This piece carries a 3 kW servo motor on its machine and holds the front bearing. Distances run rearward from the mounting face.
- Machine: pilot 130 j6, 3.5 high; four 11 mm holes on a 165 circle, at 45 degrees.
- Shaft seal 80 mm outside, from 1 to 11.
- Bearing 72 x 19, from 14 to 33, clamped from behind by a plate with four M4 screws on an 85 circle.
- Housing: joint at 29; its 130 g6 spigot, 8 long with an O-ring, enters this piece. Eight M5 x 35 socket screws at (±42, ±58) and (±58, ±42) go in from the front, with heads below the mounting face.
- A 3 mm dowel at (-48.5, -48.5) stands 5 out of the housing and may only set the angle.
- Load: 2,550 N radial at the bearing, 530 N forward or 380 N rearward, 27 N m; about 100 °C.
- 6,000 a year.

Bearing, seal, pilot and housing must share one axis, so I make them in one casting and turn their seats. The mounting plate is 12 mm thick. Pressure die casting tends to trap gas in such a section, so I use a gravity die and A356.

Behind the plate a neck runs back to the joint, round a bearing hub whose wall is 5 mm at its end and thicker at its root. A 5 mm web and eight ribs tie the hub to the neck. A 3 mm lip between the seal and bearing seats takes forward thrust: 530/(π × 72 × 3) = 0.8 MPa. The bearing seat stops 0.2 mm short of the bearing's rear face, so the clamp plate presses on the bearing.

Counterbores 5.5 deep sink the 5 mm screw heads. Behind them, 8 mm cored holes thin the neck's heavy corners. The dowel gets a radial slot, 3.6 x 3.1, so it can't fight the spigot.

The model, in CadQuery:

```python
"""Front flange."""

import cadquery as cq
from math import atan2, copysign, cos, degrees, radians, remainder, sin, tan

FRAME = 140
HALF = FRAME / 2
TOP_HALF_W = 37
BEVEL_Y = 63.5
RELIEF_AT, RELIEF_R = 58, 9.5
LEDGE = RELIEF_AT - RELIEF_R
CROWN_R, CROWN_ANGLE = 71, 8
SHOULDER_X, SHOULDER_Y = 62.5, 45
EDGE_R = 1.5
HOUSING_AT = 29
LEAD_IN = 0.5
EDGE_BREAK = 0.3  # on the cut edges of flange and housing that a hand meets
DRAFT_OUT = 1
PLATE_T, PLATE_R = 12, 9
PILOT_D, PILOT_H, PILOT_BORE_R = 130, 3.5, 60
MOUNT_PCD, MOUNT_D = 165, 11
DISH_DEPTH, DISH_OUT_R, DISH_IN_R, LAND_R, LAND_AT = 5.5, 57.5, 49, 47.5, 1
TIE_NEAR, TIE_FAR = 42, 58
TIE_CLEAR_D = 5.5
TIE_HEAD_D = 9.5
TIE_HEAD_DEPTH = 5.5
SEAL_D, SEAL_END = 80, 11  # H8 seat of a 30 x 80 x 10 shaft seal to DIN 3760
RIB_T = 3.5
RIB_COUNT = 8
FRONT_WEB_T, FRONT_HUB_R, FRONT_LIP_R, FRONT_RIB_TOP = 5, 41, 32, 19.5
FLANGE_STOCK, FLANGE_DRAFT, NECK_CORE_FLOOR = 1, 3, 14
KEEPER_PCD = 85
KEEPER_OD = 98
KEEPER_NIP = 0.2
KEEPER_BOSS_R = 5
SPIGOT_D = 130
SPIGOT_L = 8
RECESS_L = 9
DOWEL_D = 3
DOWEL_XY = (-48.5, -48.5)
DOWEL_DEPTH = 5
DOWEL_SLOT_L, DOWEL_SLOT_W = 3.6, 3.1  # radial: the spigot centres, and the dowel only clocks
LIGHTENER_D = 8
FRONT_BEARING, FRONT_BEARING_AT = (30, 72, 19), 14
KEEPER_AT = FRONT_BEARING_AT + FRONT_BEARING[2]
SEAT_PLAY = 0.02
KEEPER_TAP = (4, 0.7, 3.3, 9.5, 12)
SIGNS = [(1, 1), (-1, 1), (-1, -1), (1, -1)]
UPPER_TIES = [(a * TIE_NEAR, b * TIE_FAR) for a, b in SIGNS]
SIDE_TIES = [(a * TIE_FAR, b * TIE_NEAR) for a, b in SIGNS]


def polar(r, angle):
    return r * cos(radians(angle)), r * sin(radians(angle))


def slope(depth, angle):
    return depth * tan(radians(angle))


MOUNT_HOLES = [polar(MOUNT_PCD / 2, 45 + 90 * k) for k in range(4)]
KEEPER_HOLES = [polar(KEEPER_PCD / 2, 45 + 90 * k) for k in range(4)]


def roundings(points):
    """Centre, radius, first bearing and turn of the arc at each corner; the radius is negative where the path turns right."""
    corners = []
    for k, (u, v, *r) in enumerate(points):
        (u0, v0), (u1, v1) = points[k - 1][:2], points[(k + 1) % len(points)][:2]
        heading = degrees(atan2(v - v0, u - u0))
        turn = remainder(degrees(atan2(v1 - v, u1 - u)) - heading, 360)
        radius = copysign(r[0], turn) if r else 0
        du, dv = polar(radius / cos(radians(turn / 2)), heading - 90 + turn / 2)
        corners.append((u - du, v - dv, radius, heading - 90, turn))
    return corners


def arc(corner, inset=0):
    """Start, middle and end of a corner's arc, moved in by the inset."""
    u, v, radius, bearing, turn = corner
    ends = [polar(radius - inset, bearing + turn * k / 2) for k in range(3)]
    return [(u + du, v + dv) for du, dv in ends]


def outline(points, plane="XZ", inset=0):
    """A closed wire through (u, v) or (u, v, corner radius); on XZ it is a half section, radius against z."""
    path = cq.Workplane(plane)
    for k, corner in enumerate(roundings(points)):
        start, middle, end = arc(corner, inset)
        path = path.lineTo(*start) if k else path.moveTo(*start)
        if corner[2]:
            path = path.threePointArc(middle, end)
    return path.close()


def turned(points):
    """A half section, revolved about Z."""
    return outline(points).revolve(360, (0, 0, 0), (0, 1, 0))


def copies(piece, points, z=0):
    """The same piece at each of the points."""
    return cq.Workplane("XY").newObject([piece.val().moved(cq.Location((x, y, z))) for x, y in points])


def tapped_hole(tap):
    """The room of a tapped hole that goes down from the origin."""
    d, _, core, thread, depth = tap
    return turned([(0, 0), (d / 2, 0), (d / 2, -thread), (core / 2, -thread), (core / 2, -depth), (0, -depth - slope(core / 2, 20))])


def cone(d, z0, z1, angle):
    """A boss or cored hole, d across at z0, that narrows toward z1."""
    return turned([(0, z0), (d / 2, z0), (d / 2 - slope(abs(z1 - z0), angle), z1), (0, z1)])


def flank_x(y):
    """Half the body's width at height y, on the flat beside the crown."""
    return (CROWN_R - abs(y) * sin(radians(CROWN_ANGLE))) / cos(radians(CROWN_ANGLE))


def four_quarters(quarter, crown):
    """The corners of a section, from the one on +x and those that follow it up to the top."""
    half = [(x, -y, *r) for x, y, *r in quarter[::-1]] + [crown] + quarter
    return half + [(-x, -y, *r) for x, y, *r in half]


def body_corners():
    """The section that flange neck and housing share: flat top and bottom, crowned sides, relieved corners."""
    quarter = [
        (flank_x(SHOULDER_Y), SHOULDER_Y, EDGE_R), (SHOULDER_X, LEDGE, EDGE_R), (LEDGE, LEDGE, RELIEF_R),
        (LEDGE, BEVEL_Y, EDGE_R), (TOP_HALF_W, HALF, EDGE_R)]
    return four_quarters(quarter, (flank_x(0), 0, CROWN_R))


def drafted(points, z0, z1, angle):
    """A section with every corner rounded, drawn from z0 up to z1 and narrowing on the way."""
    inset = slope(z1 - z0, angle)
    faces = [
        cq.Face.makeFromWires(outline(points, cq.Plane.XY((0, 0, z0))).val()),
        cq.Face.makeFromWires(outline(points, cq.Plane.XY((0, 0, z1)), inset).val())]
    corners = roundings(points)
    for k, corner in enumerate(corners):
        # the flat that leads to the corner
        before = corners[k - 1]
        flat = [
            (*arc(before)[2], z0), (*arc(corner)[0], z0),
            (*arc(corner, inset)[0], z1), (*arc(before, inset)[2], z1)]
        faces.append(cq.Face.makeFromWires(cq.Wire.makePolygon([cq.Vector(*p) for p in flat], close=True)))
        # the corner itself, part of a cone
        x, y, radius, bearing, turn = corner
        start = bearing if radius > 0 else bearing + 180 + turn
        sector = cq.Solid.makeCone(abs(radius), abs(radius - inset), z1 - z0, angleDegrees=abs(turn))
        sector = sector.moved(cq.Location((x, y, z0), (0, 0, 1), start))
        faces += [face for face in sector.Faces() if face.geomType() == "CONE"]
    return cq.Workplane(obj=cq.Solid.makeSolid(cq.Shell.makeShell(faces)))


def ribs(r0, r1, z0, z1, angle):
    """Drafted radial ribs that rise from z0 to z1."""
    half = RIB_T / 2 + slope(abs(z1 - z0), angle)
    rib = (
        cq.Workplane("YZ", origin=(r0, 0, 0))
        .polyline([(-half, z0), (half, z0), (RIB_T / 2, z1), (-RIB_T / 2, z1)])
        .close()
        .extrude(r1 - r0)
        .val()
    )
    return cq.Workplane("XY").newObject(
        [rib.moved(cq.Location((0, 0, 0), (0, 0, 1), 360 / RIB_COUNT * k)) for k in range(RIB_COUNT)])


def rim_at(piece, z):
    """The outer edges of a piece's largest face at that level."""
    level = [face for face in piece.faces("|Z").vals() if abs(face.Center().z - z) < 0.01]
    return max(level, key=lambda face: face.Area()).outerWire().Edges()


def recess_path(z):
    """The seat of a spigot, from the joint face at z forward, with a lead-in for the O-ring."""
    return [(SPIGOT_D / 2 + LEAD_IN, z), (SPIGOT_D / 2, z - 3 * LEAD_IN), (SPIGOT_D / 2, z - RECESS_L)]


BEYOND = FRAME  # a radius outside every piece
FRONT_SEAT_R = (FRONT_BEARING[1] + SEAT_PLAY) / 2
FRONT_HUB_END = KEEPER_AT - KEEPER_NIP
PILOT_PATH = [(PILOT_D / 2 - LEAD_IN, -PILOT_H), (PILOT_D / 2, LEAD_IN - PILOT_H), (PILOT_D / 2, 0)]
SEAL_SEAT_PATH = [(SEAL_D / 2 + LEAD_IN, LAND_AT), (SEAL_D / 2, LAND_AT + 2 * LEAD_IN), (SEAL_D / 2, SEAL_END)]
FRONT_SEAT_PATH = [(FRONT_SEAT_R + LEAD_IN, FRONT_HUB_END), (FRONT_SEAT_R, FRONT_HUB_END - LEAD_IN), (FRONT_SEAT_R, FRONT_BEARING_AT)]
RECESS_PATH = recess_path(HOUSING_AT)


def flange_casting():
    """The front flange as it leaves the gravity die, which parts at the mounting face: a thick plate, and a cored neck round a ribbed hub."""
    stock, web = FLANGE_STOCK, DISH_DEPTH + FRONT_WEB_T
    hub_top, neck, pilot, room = FRONT_HUB_END + stock, HOUSING_AT + stock, PILOT_D / 2 + stock, SPIGOT_D / 2 - stock
    casting = (
        cq.Workplane("XY", origin=(0, 0, -stock))
        .placeSketch(cq.Sketch().rect(FRAME, FRAME).vertices().fillet(PLATE_R))
        .extrude(PLATE_T + stock, taper=DRAFT_OUT)  # draft on the plate's edge and the neck
        .union(drafted(body_corners(), -stock, neck, DRAFT_OUT))
    )
    # room inside the neck, and the bearing hub
    casting = casting.cut(turned([(0, web), (room - slope(neck - web, FLANGE_DRAFT), web, 3), (room, neck), (0, neck)]))
    casting = casting.union(turned([
        (0, web - 1), (LAND_R + 2, web - 1), (LAND_R + 2, web), (FRONT_HUB_R + 2, web, 3), (FRONT_HUB_R, hub_top), (0, hub_top)]))
    # ribs and the keeper's bosses
    casting = casting.union(ribs(FRONT_HUB_R - 2, room + 1, web - 1, FRONT_RIB_TOP, FLANGE_DRAFT))
    boss = cone(2 * (KEEPER_BOSS_R + slope(hub_top - web, FLANGE_DRAFT)), web - 1, hub_top, FLANGE_DRAFT)
    casting = casting.union(copies(boss, KEEPER_HOLES))
    # pilot, dished groove and land
    casting = casting.union(turned([
        (0, -PILOT_H - stock), (pilot, -PILOT_H - stock), (pilot + 0.2, -stock, 1), (pilot + 2, -stock), (pilot + 2, 0), (0, 0)]))
    casting = casting.cut(turned([
        (0, -PILOT_H - 2), (PILOT_BORE_R + 0.5, -PILOT_H - 2), (DISH_OUT_R, DISH_DEPTH, 3), (DISH_IN_R, DISH_DEPTH, 2),
        (LAND_R, LAND_AT), (LAND_R - 0.3, LAND_AT - stock), (0, LAND_AT - stock)]))
    # seats, cored from both sides
    seal, seat, lip, floor = SEAL_D / 2 - stock, FRONT_SEAT_R - stock, FRONT_LIP_R - stock, FRONT_BEARING_AT + stock
    casting = casting.cut(turned([
        (0, -stock), (seal + 0.2, -stock), (seal - 0.4, SEAL_END - stock, 2), (lip, SEAL_END - stock), (lip - 0.4, floor),
        (seat - 0.8, floor, 2), (seat + 0.2, hub_top + 1), (0, hub_top + 1)]))
    # cored holes that thin the neck's corners
    return casting.cut(copies(cone(LIGHTENER_D, neck, NECK_CORE_FLOOR, FLANGE_DRAFT), UPPER_TIES + SIDE_TIES))


def dowel_hole():
    """A reamed hole that goes down from the origin."""
    depth = DOWEL_DEPTH + 0.5
    return turned([
        (0, 0), (DOWEL_D / 2, 0), (DOWEL_D / 2, -depth), (DOWEL_D / 2 - 0.1, -depth), (DOWEL_D / 2 - 0.1, -depth - 0.6),
        (0, -depth - 0.6 - slope(DOWEL_D / 2 - 0.1, 20))])


def dowel_slot(radial):
    """A slot that goes down from the origin and lies along that direction, milled from the dowel's drilled hole."""
    x, y = radial
    slot = cq.Workplane("XY").slot2D(DOWEL_SLOT_L, DOWEL_SLOT_W, degrees(atan2(y, x))).extrude(-DOWEL_DEPTH - 0.5)
    return slot.union(dowel_hole())


def make_front_flange():
    far = HOUSING_AT + 2 * SPIGOT_L
    flange = flange_casting()
    # mounting face, pilot, land and the seal's seat
    flange = flange.cut(turned([(0, -PILOT_H), *PILOT_PATH, (BEYOND, 0), (BEYOND, -far), (0, -far)]))
    flange = flange.cut(turned([
        (0, -PILOT_H), (DISH_IN_R, -PILOT_H), (DISH_IN_R, LAND_AT), *SEAL_SEAT_PATH, (FRONT_LIP_R, SEAL_END), (FRONT_LIP_R, far), (0, far)]))
    # joint face, the seat of the housing's spigot, hub face and bearing seat
    flange = flange.cut(turned([
        (KEEPER_OD / 2, far), (BEYOND, far), (BEYOND, HOUSING_AT), *RECESS_PATH, (KEEPER_OD / 2, HOUSING_AT - RECESS_L)]))
    flange = flange.cut(turned([
        (0, far), (KEEPER_OD / 2, far), (KEEPER_OD / 2, FRONT_HUB_END), *FRONT_SEAT_PATH, (0, FRONT_BEARING_AT)]))
    flange = (
        flange.copyWorkplane(cq.Workplane(cq.Plane((0, 0, 0), (1, 0, 0), (0, 0, -1))))
        .pushPoints(MOUNT_HOLES)
        .hole(MOUNT_D, PLATE_T + 1)
        .pushPoints(UPPER_TIES + SIDE_TIES)
        .cboreHole(TIE_CLEAR_D, TIE_HEAD_D, TIE_HEAD_DEPTH, HOUSING_AT)
    )
    flange = flange.cut(copies(tapped_hole(KEEPER_TAP), KEEPER_HOLES, FRONT_HUB_END))
    flange = flange.cut(copies(dowel_slot(DOWEL_XY), [DOWEL_XY], HOUSING_AT))
    # broken edges: the rims of plate and neck, the mounting holes and the counterbores
    mouths = [
        edge for edge in flange.edges("%CIRCLE").vals()
        if edge.IsClosed() and round(2 * edge.radius(), 1) in (MOUNT_D, TIE_HEAD_D) and round(edge.Center().z, 1) in (0, PLATE_T)]
    return flange.newObject([*rim_at(flange, 0), *rim_at(flange, HOUSING_AT), *mouths]).chamfer(EDGE_BREAK)


result = make_front_flange()
```
